We need the body of a tabletop box for a valve's driver card. x is measured from its middle, z from the bench.

Front and back plates close its ends, each held by M3 screws at x ±67, z 21.5 and 88.5. The back plate is 150 x 104 and centred at z 55, and the case should match its outline, with 4 mm corners. The card is 144.6 wide, 179.8 long and 1.6 thick. It slides in from the rear with its underside at z 32, and its tallest part stands 42 above it. Glued feet, 3 mm high, go underneath.

A 0.4 kg hand pendant lies on top. The card draws up to 36 W, and what it turns to heat leaves partly through the case. It stands on a shop bench and gets handled. The card puts out up to 120 V, so the case must be earthed through the back plate, which carries the earth wire. 300 a year.

Card guides and screw ports both run from end to end, so an extruded tube gives them without a single bracket. It is 6063-T6, sawn to 180 mm, with the ports' ends tapped in a jig, and painted black. Both ends are capped for painting, as paint in the threads could cut the case off from earth. The countersinks of both plates must be bare too, so that the screws join plates and case metal to metal.

The outside is 150 x 104 mm with 4 mm corners, to match the back plate. A 2.5 mm wall carries the pendant easily and spreads the card's heat. Inside, it is 145 mm wide. Two ribs on each wall, 3 mm deep, leave a 1.9 mm groove from z 32 for the 1.6 mm card. Its tallest part ends at z 76, well under the roof.

The grooves also go 0.5 mm into each wall, as plain walls would leave the card only 0.2 mm on each side. An extruded width of this size varies by about ±0.8 mm, and a tube that comes out 144.2 mm wide inside would be 0.4 mm too narrow for the card. With the grooves, the card has 146 mm, or 0.7 mm on each side, and still 0.3 mm in the narrowest tube. Behind them stand 2 mm of wall.

The four ports are tapped M3, 8.8 mm deep, at both ends, for screws that go in by 8 mm. Each is open along its inner side, so the die needs no thin core for a closed hole.

The part in CadQuery (millimetres):

```python
"""Controller case."""

import cadquery as cq

BOTH = (-1, 1)
PITCH = {3: 0.5, 4: 0.7, 5: 0.8, 6: 1, 8: 1.25}
case_size = (150, 104)
case_length = 180
case_wall = 2.5
case_z = 55
case_ports = [(s * 67, case_z + t * 33.5) for s in BOTH for t in BOTH]
card_z = 32

inner = (case_size[0] - 2 * case_wall, case_size[1] - 2 * case_wall)
core, boss, reach = 2.5, 7, 6.5
grip = 8
spare = 1.5 * PITCH[3] + 0.05


def bar(size, radius=0, at=(0, 0)):
    """A rectangular bar along the whole case, centred at (x, z)."""
    body = cq.Workplane("XZ").center(*at).rect(*size).extrude(-case_length)
    return body.edges("|Y").fillet(radius) if radius else body


case = bar(case_size, 4, (0, case_z)).cut(bar(inner, 1.5, (0, case_z)))

# the card's grooves go into the walls, as an extruded width varies
case = case.cut(bar((inner[0] + 1, 1.9), at=(0, card_z + 0.95)))
for s in BOTH:
    for z in (card_z - 2, card_z + 1.9):
        case = case.union(bar((4, 2), at=(s * (inner[0] / 2 - 1), z + 1)))

# screw ports, each open on its far side from the wall
for x, z in case_ports:
    s = 1 if x > 0 else -1
    port = (
        cq.Workplane("XZ")
        .moveTo(x + s * reach, z - boss / 2)
        .lineTo(x, z - boss / 2)
        .threePointArc((x - s * boss / 2, z), (x, z + boss / 2))
        .lineTo(x + s * reach, z + boss / 2)
        .close()
        .extrude(-case_length)
    )
    case = case.union(port)
    case = case.cut(bar((boss / 2 + 0.5, core / 2), at=(x - s * (boss / 2 + 0.5) / 2, z)))

case = case.cut(cq.Workplane("XZ").pushPoints(case_ports).circle(core / 2).extrude(-case_length))

# threads for the M3 screws at both ends
front = cq.Workplane("XZ").pushPoints(case_ports).circle(3 / 2).extrude(-(grip + spare))
rear = (
    cq.Workplane("XZ", origin=(0, case_length, 0))
    .pushPoints(case_ports)
    .circle(3 / 2)
    .extrude(grip + spare)
)
case = case.cut(front).cut(rear)

result = case
```
